A two-core lead, 5 mm across with a TPE jacket, leaves a split plastic gear case. Anchor it so that a 60 N pull or a 0.25 N m twist from outside never reaches the solder and crimps.

Datum is the middle of an inner cross wall, on the lead's axis. That wall is 2.6 mm thick. Its opening is 15.3 mm long and 7.3 mm high with round ends, and the case splits it across its length when opened. Farther out, the case's skin slopes at 60° to the lead; on the axis it runs from 7.6 to 11 mm from the datum, and it has a round 7.6 mm hole. There is at least 3 mm free on both sides of the cross wall. The lead gets laid in before the second half closes. Indoor use; 20,000 a year.

At this volume the relief can be moulded straight onto the lead. TPE bonds to a TPE jacket of its own family, so the grade must be chosen to suit the lead; then nothing has to be clamped or knotted.

The waist copies the wall's long opening, since a round one could turn. It is 15.6 mm long and 7.6 mm thick where the opening has 15.3 and 7.3, so the closing case pinches it by 0.3 mm both ways. Its width of 2.8 mm drops over the 2.6 mm wall.

Flanges on both sides stand 1.5 mm proud all round. One has about 67 mm² of face, so 60 N presses on it with 0.9 MPa, which soft TPE can bear. They taper slightly, from 1.9 mm thick at the waist to 1.7 mm at the rim.

A round nose of 7.6 mm runs out to 15 mm from the datum. It fills the sloping hole in the skin and centres the lead there. On the lower side the hole runs from 9.8 to 13.3 mm from the datum, so a nose of 10 mm would end 3.3 mm short of the outer edge, and a lead that is pulled down would bear on it bare. This one passes that edge by 1.7 mm. Pull and twist are still to be tested.

The model, in FreeCAD:

```python
"""Strain relief. Moulded onto the lead; a cross wall of the case pinches its flat waist, so it can neither slide nor turn"""

import FreeCAD as App
import Part
from FreeCAD import Vector

LEAD_IN = 0.5
RIB = 2.6
CORD_D = 5
RELIEF_NECK = 7.6
RELIEF_FLANGE = 10.6
RELIEF_LIP = 2
RELIEF_NOSE = 15  # past the lower edge of the skin's sloping hole, at 13.3
RELIEF_FLAT = 8


def face_at_y(points, y):
    """A face from (x, z) points at that y."""
    corners = [Vector(x, y, z) for x, z in points]
    return Part.Face(Part.makePolygon(corners + corners[:1]))


neck, flange, waist = RELIEF_NECK / 2, RELIEF_FLANGE / 2, RIB / 2 + 0.1
lip = [(neck, waist), (flange, waist + 0.1), (flange, waist + RELIEF_LIP - 0.2), (0, waist + RELIEF_LIP)]
half = [*[(r, -x) for r, x in lip[::-1]], *lip]

outline = [(x, r) for r, x in half] + [(x, -r) for r, x in half[-2:0:-1]]
relief = face_at_y(outline, -RELIEF_FLAT / 2).extrude(Vector(0, RELIEF_FLAT, 0))

# half-round ends, each swept outwards from the lower side to the upper
ends = []
for s in (1, -1):
    profile = face_at_y([(x, -r) for r, x in half], s * RELIEF_FLAT / 2)
    ends.append(profile.revolve(Vector(0, s * RELIEF_FLAT / 2, 0), Vector(s, 0, 0), 180))

x_axis = Vector(1, 0, 0)
nose = Part.makeCone(neck - LEAD_IN, neck, 1, Vector(-RELIEF_NOSE, 0, 0), x_axis)
stem = Part.makeCylinder(neck, RELIEF_NOSE - 1 - waist - 1, Vector(1 - RELIEF_NOSE, 0, 0), x_axis)
relief = relief.multiFuse(ends + [nose, stem]).removeSplitter()

cord = Part.makeCylinder(CORD_D / 2, 3 * RELIEF_NOSE, Vector(-1.5 * RELIEF_NOSE, 0, 0), x_axis)
relief = relief.cut(cord).removeSplitter()

result = relief
Part.show(result)
```
